The yoke carries a 222 g camera ball from a pan shaft above it. Datum: the ball's centre; x along the tilt axis, z up the pan axis.

The ball has a radius of 48.5 with flats at x = ±36. It tilts about x, from 20 degrees up to 110 down. The pan shaft's 30 mm flange sits on a face at z = 54.5, with a 10 mm spigot 1 deep and three M2 screws on a 12.2 radius. On each side a tilt housing, 35 across, enters from outside. Its 53 mm flange rests at x = ±41.9, with twelve M2 screws on a 23.3 radius. The leads enter through a 6.2 mm hole in that flange, 21.5 above the tilt axis and midway between two screws.

Thin leads, four or five a side, come down the pan axis and must reach both housings without touching the ball. The whole turns endlessly in a hollow of 56 radius with a 40 mm hole at the top.

The ball weighs 6.5 N at 3 g, and on landing pushes with 11 N in any direction square to z. 100 a year, outdoors.

There are only 7.5 mm between the ball and the hollow, and the leads need a share of them. I print the yoke in PA12, because powder printing gives a curved arch with a groove in it at no extra effort.

The arch is 24 mm wide and 3.7 mm thick. It clears the ball by 0.9 mm and the hollow by 2.9 mm. A groove 3 mm wide in its outer face takes the leads down both arms and leaves a floor of 1.1 mm.

At 3 g each arm carries 3.3 N on a lever of about 40 mm. Over some 48 mm³, net of the groove, that is under 3 MPa. A landing push along x can fall on one arm alone: 11 N x 49 mm over the same section is about 11 MPa, still well below the nylon's strength.

The arms end in cone-shaped rings, 5.3 mm thick, with a 35.2 mm bore for each housing. All screws go into brass inserts, since M2 threads would strip in nylon.

CAD program (build123d, mm):

```python
"""Gimbal yoke."""

import math
from build123d import *

FIT = 0.2  # play of the tilt housings and of the pan shaft's spigot in their bores
BALL_R = 48.5
BALL_SIDE = 36
TILT_X, PAN_Z = 28, 54.5  # faces on which the hubs stand, from the ball's middle
BEARING_BORE = 10
HUB_FLANGE = (30, 1.8)
HUB_HOLES_R = 12.2
HOUSING_D = 35
CHEEK_D, CHEEK_Z, CHEEK_SCREWS, CHEEK_SCREW_R, CHEEK_HOLE = 53, (13.9, 15.4), 12, 23.3, (21.5, 6.2)  # flange of the tilt housing
INSERT_L = {2: 3, 2.5: 4, 3: 4, 4: 6}
CUT, KEEP = Mode.SUBTRACT, Mode.INTERSECT
UP = (0, 0, 1)
ANY = (-900, 900)
ON_FLOOR = (Align.CENTER, Align.CENTER, Align.MIN)
HANGING = (Align.CENTER, Align.CENTER, Align.MAX)


def circle_of(radius, count, first=0):
    return [(radius * math.cos(a), radius * math.sin(a)) for a in (math.radians(first + 360 * k / count) for k in range(count))]


def block(x, y, z, mode=Mode.ADD):
    """A box between two values on each axis."""
    with Locations(tuple(sum(pair) / 2 for pair in (x, y, z))):
        Box(*(abs(b - a) for a, b in (x, y, z)), mode=mode)


def pins(seats, d, depth, mode=Mode.ADD):
    """Round bosses or flat-bottomed holes, from each seat inward."""
    with Locations(*seats):
        Cylinder(d / 2, depth, align=HANGING, mode=mode)


def insert_holes(seats, thread):
    pins(seats, thread + 1, INSERT_L[thread] + 1, CUT)


HUB_SEATS = [Pos(x, y, 0) for x, y in circle_of(HUB_HOLES_R, 3, 90)]
CHEEK_SEATS = [Pos(x, y, CHEEK_Z[0]) for x, y in circle_of(CHEEK_SCREW_R, CHEEK_SCREWS, 180 / CHEEK_SCREWS)]
SIDES = [Plane((s * TILT_X, 0, 0), UP, (s, 0, 0)).location for s in (-1, 1)]  # the -x side, then the +x side; each faces outward
PAN_SEAT = Pos(0, 0, PAN_Z)

inner, outer, band = BALL_SIDE + 0.6, TILT_X + CHEEK_Z[0], (BALL_R + 0.9, BALL_R + 4.6)
with BuildPart() as swept:  # what the ball sweeps
    Sphere(band[0], rotation=(0, 90, 0))
    block((-inner, inner), ANY, ANY, KEEP)
with BuildPart() as yoke:
    Sphere(band[1], rotation=(90, 0, 180))
    block((-outer, outer), (-12, 12), (0, 99), KEEP)
    pins([PAN_SEAT], HUB_FLANGE[0] + 1, 8)
    add(swept.part, mode=CUT)
    with Locations(*[side * Pos(0, 0, inner - TILT_X) for side in SIDES]):
        Cone(30.5, CHEEK_D / 2 + 0.5, outer - inner, align=ON_FLOOR)
    pins([side * Pos(0, 0, CHEEK_Z[0]) for side in SIDES], HOUSING_D + FIT, 8, CUT)
    with BuildSketch(Plane.XZ):  # groove for the leads, from the pan hub down to each cheek
        Circle(PAN_Z + 3)
        Circle(band[0] + 1.1, mode=CUT)
        with GridLocations(2 * outer, 0, 2, 1):
            Rectangle(7, 80)
        with Locations((0, CHEEK_HOLE[0] - 2.5)):
            Rectangle(200, 100, align=(Align.CENTER, Align.MAX), mode=CUT)
    extrude(amount=1.5, both=True, mode=CUT)
    pins([PAN_SEAT], BEARING_BORE + FIT, 1.5, CUT)
    insert_holes([PAN_SEAT * place for place in HUB_SEATS] + [side * place for side in SIDES for place in CHEEK_SEATS], 2)

result = yoke.part
```
